The dirt basket of a pool robot is lifted out by this handle. While the pump runs, the inflow pushes the basket up, and the same handle must then stop it against the shut hood.

Heights are from the two seats on the basket:
- seats 12 across, 95 apart, each with a 3.5 × 13 screw from below through 3 mm;
- basket roof 10.5 below the seats on the line between them, rising rearward at 33°;
- hood's underside 20 above that line, also rising rearward at 33°, over a width of 130;
- the basket may rise 4 mm at most;
- lifting load 30 N, with water still in the basket; 11 N upward against the hood.

Wet fingers, chlorinated water; 20,000 a year.

The hood decides the height. With a flat top at 16 and edges rounded to R2.5, the front shoulder of the bar comes within about 1 mm of the sloping hood. So the basket can rise only that far.

The bar is 108 long, 13 wide and 7 deep. Its underside is 9 above the seats, which leaves at least 15 mm for fingers over the sloping roof. It is a channel, open below, with walls of 2.4, because a solid bar would sink and warp. 30 N in the middle of the 95 span gives 0.7 N m, or roughly 15 MPa, well within ABS.

Two posts of 9.6 mm stand on the seats. Their cored holes give the screws 10 mm of thread. The mould opens at the bar's lower edge, without slides.

The part in CadQuery (millimetres):

```python
"""Basket handle."""

import math
import cadquery as cq

DRAFT = 0.7
SEAT_DRAFT = 0.55
SCREW_PILOT = 2.8
HANDLE_HALF = 53.0
HANDLE_RISE = 21.0


def lean(length, angle=DRAFT):
    return abs(length) * math.tan(math.radians(angle))


def post(x, y, z0, z1, d, angle=DRAFT):
    """An upright boss or core pin, d across at z0 and drafted toward z1."""
    return cq.Solid.makeCone(
        d / 2,
        d / 2 - lean(z1 - z0, angle),
        abs(z1 - z0),
        cq.Vector(x, y, z0),
        cq.Vector(0, 0, z1 - z0),
    )


def pilot(x, y, z0, z1, d=SCREW_PILOT):
    """A cored hole for a tapping screw, with its mouth at z0."""
    return post(x, y, z0, z1, d + 0.1, SEAT_DRAFT)


def block(length, width, z0, z1, r, angle=DRAFT):
    """An upright block that has its sizes at z0 and is drafted toward z1."""
    outline = cq.Sketch().rect(length, width).vertices().fillet(r)
    return (
        cq.Workplane("XY", origin=(0, 0, z0))
        .placeSketch(outline)
        .extrude(z1 - z0, taper=angle)
    )


HANDLE_X = HANDLE_HALF - 5.5

top = HANDLE_RISE - 5
handle = (
    block(2 * (HANDLE_HALF + 1), 13.0, top - 7, top, 6.2)
    .faces(">Z")
    .edges()
    .fillet(2.5)
    .cut(block(2 * (HANDLE_HALF - 1.4), 8.2, top - 7, top - 2.4, 3.8))
)
for x in (HANDLE_X, -HANDLE_X):
    handle = handle.union(cq.Workplane(obj=post(x, 0, top - 2, 0, 9.6)))
    handle = handle.cut(cq.Workplane(obj=pilot(x, 0, 0, top - 2.4)))

result = handle
```
